This cover protects a small quadcopter's electronics in crashes. Students remove it every course. Datum: plate top, midway between the rotors; x right as seen from ahead of the nose, y rearward.
- M3 screws from below reach 5 mm above the plate at (±29, 35) and (±28, -35).
- Board screws end 19 mm up, on a 30.5 mm square.
- USB-C socket faces +x at (39, -4), 11.6 to 14.8 mm up; a plug must reach it.
- Wires leave at the foot: 1.8 mm motor wires through both flanks near y = ±27, two 3.8 mm power wires at the tail, thin leads at the nose.
- A radio antenna, 1.8 mm thick, crosses at y = 82, 1.5 mm up.
- Keep clear of 6 mm posts at (±41, ±41) and of 152.4 mm propellers centred at (±100, ±100).
- On each post sits a lug of a rotor guard, 10 mm across and 35 to 42 mm up; the cover must pass these lugs on its way off.
- The electronics need air.
- 100 a year; tooling must pay back within the year.

At 100 a year a mould doesn't pay, so the canopy is printed in PETG, open side down, with supports under the roof.

The foot is about 170 x 94 mm and narrows toward nose and tail, which takes it past the posts. The crown is 33 mm high. Flanks are 2.6 mm thick at the foot and the roof is 2 mm.

Four bosses, 9 mm across and 9 mm high, run out into the flanks, so a knock on the shell goes straight to the screws. Their 4 mm holes take brass inserts, because threads in plastic would wear out with repeated removal.

A slot 26 mm long and 12.2 mm high in each flank lets air through, and the right one admits the USB plug. Vents at the tail and gills at the nose add to the air's way. The openings for motor wires, power leads and antennas are notches open at the foot, so the canopy lifts off without unplugging anything. Lifted straight up, its foot would catch the two rear guard lugs by 0.3 mm each, while the front ones clear it by 1.1 mm. Eased 1 mm forward as it passes them, it clears all four by about 0.4 mm.

The model, in CadQuery:

```python
"""Canopy."""

import math
import cadquery as cq

SIDES = (1, -1)
INSERT_D = 4
INSERT_L = 5.7
WAIST = 102
DECK_REAR = 101.5
CANOPY_SCREWS = [(29, 35), (-29, 35), (28, -35), (-28, -35)]
CANOPY_H, CANOPY_WALL, CANOPY_ROOF = 33, 2.6, 2
CANOPY_PLAN = [(0, 94.5, 0, 85.5), (6, 94.3, 3, 85.3), (11, 91, 4.5, 84), (13, 84, 4.5, 81), (14, 75, 4.5, 73), (17, 65, 4.5, 60), (22, 55, 6, 46),
               (30, 45, 11, 30), (40, 35, 17, 18), (45.5, 25, 20, 12), (47, 13, 21, 7), (47, 0, 21, 0), (47, -13, 21, -6), (45, -24, 19, -12),
               (38, -35, 15, -18), (28.5, -45, 9, -29), (21, -55, 4, -44), (15, -65, 4, -56), (10.5, -72, 4, -61), (6, -74.7, 2.7, -62), (0, -75, 0, -62.5)]
CANOPY_LEAN = [(0, 0), (4, 0.3), (10, 3), (16, 6.8), (22, 11.5), (28, 18), (34, 28)]  # height, and how far the flank has come in
CANOPY_FACETS = [(0, 0, 0, 0, 0), (7, 0, 0, 0.27, 0), (0, 17, 0, 0.165, 0.22), (0, -16, 0, 0.175, -0.2), (0, 16, 0, 0, 0.228), (0, -15.5, 0, 0, -0.202), (0, -51, 7.2, 0, -0.5)]
SHOULDER_R, RIM_R = 4, 0.4
SIDE_SLOT = (26, 6, 18.2, 4)  # length, sill, top, corner
TAIL_VENT = [(79, 6), (81, 7.5), (81, 10), (79, 12), (62, 14.5), (46.5, 16.5), (46.5, 15.5), (64, 9.5)]  # seen from the side: y, z
NOSE_GILLS = [[(-25, 19.3), (-46, 16), (-57, 14), (-57, 15), (-46, 17.8), (-25, 20.5)], [(-35, 13), (-47, 10.6), (-57.5, 8), (-57.5, 9), (-47, 12.2), (-35, 14)]]
TAIL_NOTCH, NOSE_NOTCH, FLANK_NOTCH = (7.4, 9.6), (6, 5.4), (27, 16, 2.8)  # width, height; y, width, height
BOSS_D, BOSS_H = 9, 9
T_ANTENNA_Y = 82


def canopy_section(z, lean, wall):
    """The flank's outline at one height; where the body is narrow it leans in less."""
    half = []
    for x, y, to_x, to_y in CANOPY_PLAN:
        run = cq.Vector(to_x - x, to_y - y, 0)
        half.append(cq.Vector(x, y, z) + run.normalized() * (lean / (1 + (lean / run.Length) ** 4) ** 0.25 + wall))
    steps = [math.dist(a[:2], b[:2]) for a, b in zip(CANOPY_PLAN, CANOPY_PLAN[1:])]
    steps += steps[::-1]
    points = half + [cq.Vector(-p.x, p.y, z) for p in half[-2:0:-1]]
    outline = cq.Edge.makeSpline(points, periodic=True, parameters=[float(sum(steps[:k])) for k in range(len(steps) + 1)])
    return cq.Face.makeFromWires(cq.Wire.assembleEdges([outline]))


def canopy_body(wall, roof):
    facets = cq.Workplane().box(WAIST, 2 * DECK_REAR, 4 * CANOPY_H).val()
    for x, y, drop, outward, rearward in CANOPY_FACETS:
        for s in SIDES if outward else (1,):
            normal = cq.Vector(s * outward, rearward, 1)
            facet = cq.Face.makePlane(4 * WAIST, 4 * WAIST, cq.Vector(s * x, y, CANOPY_H - drop - roof), normal)
            facets = min(facets.split(facet).Solids(), key=lambda part: part.Center().dot(normal)).clean()
    body = cq.Solid.makeLoft([canopy_section(z, lean, wall).outerWire() for z, lean in CANOPY_LEAN])
    return cq.Workplane(obj=body).clean().intersect(cq.Workplane(obj=facets))


def rounded(width, height, radius):
    return cq.Sketch().rect(width, height).vertices().fillet(radius)


bosses = cq.Workplane()
for x, y in CANOPY_SCREWS:  # each boss runs out into the flank
    bosses.add(
        cq.Workplane()
        .moveTo(1.1 * x, 1.1 * y)
        .slot2D(0.2 * math.hypot(x, y) + BOSS_D, BOSS_D, math.degrees(math.atan2(y, x)))
        .extrude(BOSS_H)
    )
room = canopy_body(CANOPY_WALL, CANOPY_ROOF).cut(bosses)

# USB and air slots, tail vents, nose gills, and the battery lead's way
length, sill, top, corner = SIDE_SLOT
openings = (
    cq.Workplane("YZ", origin=(0, 0, (sill + top) / 2))
    .placeSketch(rounded(length, top - sill, corner))
    .extrude(WAIST / 2, both=True)
)
for corners, radius in ((TAIL_VENT, 0.45), (NOSE_GILLS[0], 0.4), (NOSE_GILLS[1], 0.4)):
    profile = cq.Sketch().polygon(corners + corners[:1]).vertices().fillet(radius)
    openings = openings.union(cq.Workplane("YZ").placeSketch(profile).extrude(WAIST / 2, both=True))
openings = openings.union(
    cq.Workplane("XZ", origin=(0, CANOPY_PLAN[0][1], 0))
    .placeSketch(rounded(TAIL_NOTCH[0], 2 * TAIL_NOTCH[1], 1.5))
    .extrude(7, both=True)
)

# ways for the antennas, the camera's lead and the motor wires; holes for the inserts
y, width, height = FLANK_NOTCH
notches = (
    cq.Workplane("XZ", origin=(0, CANOPY_PLAN[-1][1], 0))
    .placeSketch(rounded(NOSE_NOTCH[0], 2 * NOSE_NOTCH[1], 1.5))
    .extrude(7, both=True)
    .union(
        cq.Workplane("YZ", origin=(0, T_ANTENNA_Y, 0))
        .placeSketch(rounded(3, 5.2, 1))
        .extrude(WAIST / 2, both=True)
    )
    .union(cq.Workplane().rarray(WAIST - 18, 2 * y, 2, 2).box(15, width, 2 * height))
    .union(cq.Workplane().pushPoints(CANOPY_SCREWS).circle(INSERT_D / 2).extrude(INSERT_L + 1.5))
)


def on_rim(edge):
    """Whether an edge runs around the mouth of an opening, above the canopy's foot."""
    middle = cq.Vertex.makeVertex(*edge.positionAt(0.5).toTuple())
    return edge.Center().z > 1 and middle.distance(openings.val()) < 0.01


canopy = (
    canopy_body(0, 0)
    .faces("not %PLANE")
    .edges()
    .filter(lambda e: e.BoundingBox().zmin > 1)
    .fillet(SHOULDER_R)
    .clean()
    .cut(room)
    .cut(openings)
)
canopy = canopy.edges("not %LINE").filter(on_rim).fillet(RIM_R).clean().cut(notches)

result = canopy
```
